Design the magnetic core of a two-pole induction rotor that turns at 24,000 rpm and passes 1.27 N m to its shaft. The shaft's seat is 22.03 mm, within 0.0045 mm either way, and the stator round it has a 40.6 mm bore and is 90 mm long. Twenty-two copper bars, 3 mm in diameter, pass through on a 17.6 mm radius parallel to the axis, and are swelled tight after they are pushed in. Yearly need: 2,000.

An alternating field would drive eddy currents through solid steel, so the core is a 90 mm stack of 0.35 mm electrical sheet, stamped and interlocked. The outside is ground to 40 mm, leaving an air gap of 0.3 mm.

The bar holes are 3.05 mm, enough for a 3 mm bar to slide in before it is swelled. They leave a web of 0.875 mm to the outside and about 2 mm between neighbours, both well over the 0.35 mm sheet, so they stamp cleanly. At full speed each bar pulls outwards with 7.3 N per mm of length (0.0655 kg/m x 0.0176 m x 2,513²). The outer web takes this at about 4 MPa in shear.

The bore is 22 H6, shrunk on the shaft. The loosest pair still has 0.0125 mm of interference, while the bore grows only about 0.002 mm at speed. The torque therefore needs no key.

The model, in build123d:

```python
"""Rotor stack."""

from math import cos, radians, sin
from build123d import *

ROTOR_D = 40
STACK_L = 90
BARS = 22
BAR_R = 17.6
BAR_HOLE_D = 3.05
ROTOR_BORE = 22


def polar(r, angles):
    return [(r * cos(radians(a)), r * sin(radians(a))) for a in angles]


def circle_of(r, count, start=0):
    return polar(r, [start + i * 360 / count for i in range(count)])


BAR_HOLES = circle_of(BAR_R, BARS)


def turned(outside, inside):
    with BuildPart() as piece:
        with BuildSketch(Plane.XZ):
            Polygon(*[(d / 2, z) for d, z in outside + inside[::-1]], align=None)
        revolve(axis=Axis.Z)
    return piece.part


def ring(d, bore, face, other_face=0):
    ends = sorted((face, other_face))
    return turned([(d, z) for z in ends], [(bore, z) for z in ends])


def rear_face(places, z):
    return Locations(*[Pos(x, y, z) for x, y in places])


with BuildPart() as stack:
    add(ring(ROTOR_D, ROTOR_BORE, 0, STACK_L))
    with rear_face(BAR_HOLES, STACK_L):
        Hole(BAR_HOLE_D / 2)

result = stack.part
```
